Can you size the rod that tilts the head of our glass lifter? It links a carriage on the boom to a lever on the head.

The pins at its ends are 770 mm apart. Each runs in a turned eye, 34 mm in diameter and 38.8 mm wide, with a flat milled 12.9 mm from the pin's axis. Your part is what lies between the two flats and joins them.

The force is up to 5.2 kN along the rod. It is mostly a pull, but with the pane tucked under the boom it becomes a push, so design for the full force both ways. The rod swings in the open and nothing else comes near it. It lives in wet yards and gets knocked. 100 a year.

Buckling decides this part, so I choose a tube. A 22 mm tube with a 2.5 mm wall, 770 mm between pins, buckles at π² x 206,000 x 7,400 / 770² = 25 kN. That is nearly five times the push, which leaves something for a knock that bends it slightly. In plain tension it sees only 5,200 / 153 mm² = 34 MPa, so S235 is enough.

The outside diameter also suits the eyes. A flat 12.9 mm from the centre of a 34 mm round is 22.1 mm wide, so the tube's end sits fully on it and can be welded all round.

The length is 770 less twice 12.9, or 744.2 mm, with both ends sawn square. There are no holes; the welds close the ends against water. It is powder coated with its eyes.

The model, in FreeCAD:

```python
"""Push rod."""

import FreeCAD as App
import Part
from FreeCAD import Vector

ROD_L = 770
ROD_D = 22
EYE_FLAT = 12.9
wall = 2.5

start = Vector(EYE_FLAT, 0, 0)
length = ROD_L - 2 * EYE_FLAT
axis = Vector(1, 0, 0)

rod = Part.makeCylinder(ROD_D / 2, length, start, axis)
bore = Part.makeCylinder(ROD_D / 2 - wall, length, start, axis)

result = rod.cut(bore)
Part.show(result)
```
